Mount a steel ring on a toy's rotor shaft so that it runs true at 4,300 rpm without later balancing. Measure z along the shaft from the toy's mid-plane.

- Ring: 58 mm outside, 32 mm bore, 2.5 mm thick, 36 g, with three 3 mm holes at 22.5 mm radius.
- Shaft: 2.5 mm steel wire with a fine knurl 0.04 mm proud, up to z = 15.6.
- Torque through the hub: 28 N mm in a full pull. The child may also brake on the ring's rim.
- Inward, the gear case and a sleeve on the shaft reach z = 7.8.
- Outward, the housing's inner face lies at z = 14 out to 30 mm radius. Within 5 mm of the axis there is room to z = 16.3.

Falls must not loosen the ring. Two go into each toy, so 100,000 a year.

Running true depends on the ring's bore, so the hub has a 32.1 mm spigot, 0.1 mm oversize, that centres the ring tightly. Three 2.7 mm studs pass through the 3 mm holes with play and are heat-staked over the ring. They hold it and carry torque, but do not pull it off centre.

Acetal is moulded to this shape in one piece, and its studs can be re-formed with heat.

A 1.5 mm disc at z = 8.6 backs the ring and is stiffened by six low ribs. The ring then lies at z = 10.1 to 12.6, and the stud heads end at 13.4, inside the 14 mm limit.

The middle uses the extra height near the axis. The boss runs from z = 8.4 to 15.6 and gives the 2.47 mm bore 6.8 mm of grip on the knurled wire, which keeps the disc square.

CAD program (CadQuery, mm):

```python
"""Flywheel hub. A ribbed disc whose tight spigot makes a flywheel ring run true; three studs are heat-staked over the ring."""

import math
import cadquery as cq

DRAFT = 1.0
WALL, RIB, FILLET, LEAD_IN = 1.5, 1.2, 0.5, 0.4
ACETAL_PRESS = 0.03  # interference on the middle of the rotor shaft, whose knurl carries the torque
SHAFT_D = 2.5
FLY_HUB_D, FLY_HUB_FOOT, FLY_HUB_TOP, FLY_WEB_Z, FLY_WEB_R = 5.8, 8.4, 15.6, 8.6, 25.7
FLY_Z = FLY_WEB_Z + WALL
FLY_T = 2.5
FLY_BORE = 32
SPIGOT_PRESS = 0.1
STUD_R = 22.5
STUD_D = 2.7
STUD_HEAD_D = 4.4
STUD_HEAD_H = 0.8
STUDS = 3


def lean(height, draft=DRAFT):
    """How far a drafted wall leans over its height."""
    return abs(height) * math.tan(math.radians(draft))


def peg(diameter, root, tip, draft=DRAFT):
    """A drafted post, or the pin that cores a hole: widest at its root."""
    return cq.Solid.makeCone(diameter / 2, diameter / 2 - lean(tip - root, draft), abs(tip - root),
                             cq.Vector(0, 0, root), cq.Vector(0, 0, tip - root))


def bore(diameter, foot, top):
    """A bore with a lead-in at its foot."""
    return (
        cq.Workplane("XZ")
        .polyline([(0, foot), (diameter / 2 + 0.3, foot), (diameter / 2, foot + LEAD_IN), (diameter / 2, top), (0, top)])
        .close()
        .revolve(360, (0, 0, 0), (0, 1, 0))
    )


staked = True  # as fitted, with the heads formed; False gives the shape to mould, whose straight studs stand 1.7 mm above the ring

spigot_r, ring_top, spigot_top = (FLY_BORE + SPIGOT_PRESS) / 2, FLY_Z + FLY_T, FLY_Z + 2
head = peg(STUD_HEAD_D, ring_top, ring_top + STUD_HEAD_H, 30)

# Disc, spigot and hub
profile = (
    cq.Sketch()
    .polygon([
        (0, FLY_HUB_FOOT), (FLY_HUB_D / 2, FLY_HUB_FOOT), (FLY_HUB_D / 2, FLY_WEB_Z), (FLY_WEB_R, FLY_WEB_Z), (FLY_WEB_R, FLY_Z),
        (spigot_r, FLY_Z), (spigot_r, spigot_top - 0.3), (spigot_r - 0.3, spigot_top), (spigot_r - RIB, spigot_top),
        (spigot_r - RIB, FLY_Z), (FLY_HUB_D / 2, FLY_Z), (FLY_HUB_D / 2 - lean(FLY_HUB_TOP - FLY_Z), FLY_HUB_TOP), (0, FLY_HUB_TOP),
        (0, FLY_HUB_FOOT),
    ])
    .vertices(cq.selectors.NearestToPointSelector((spigot_r - RIB, FLY_Z, 0)))
    .fillet(FILLET)
    .reset()
    .vertices(cq.selectors.NearestToPointSelector((FLY_HUB_D / 2, FLY_Z, 0)))
    .fillet(2 * FILLET)
    .reset()
)
hub = cq.Workplane("XZ").placeSketch(profile).revolve(360, (0, 0, 0), (0, 1, 0))

# Ribs, each right across the disc
for i in range(STUDS):
    rib = (
        cq.Workplane("XY", origin=(0, 0, FLY_Z))
        .transformed(rotate=(0, 0, i * 360 / STUDS))
        .rect(2 * spigot_r - RIB, 1)
        .extrude(WALL)
    )
    hub = hub.union(rib)

hub = hub.cut(bore(SHAFT_D - ACETAL_PRESS, FLY_HUB_FOOT, FLY_HUB_TOP))

# Studs and their heads
studs = (
    cq.Workplane("XY", origin=(0, 0, FLY_Z))
    .polarArray(STUD_R, 0, 360, STUDS)
    .circle(STUD_D / 2)
    .extrude(FLY_T)
)
stud_end = head if staked else peg(STUD_D, ring_top, ring_top + head.Volume() / (math.pi * STUD_D ** 2 / 4))
stud_ends = (
    cq.Workplane("XY")
    .polarArray(STUD_R, 0, 360, STUDS)
    .eachpoint(lambda loc: stud_end.moved(loc), True)
)

result = hub.union(studs).union(stud_ends)
```
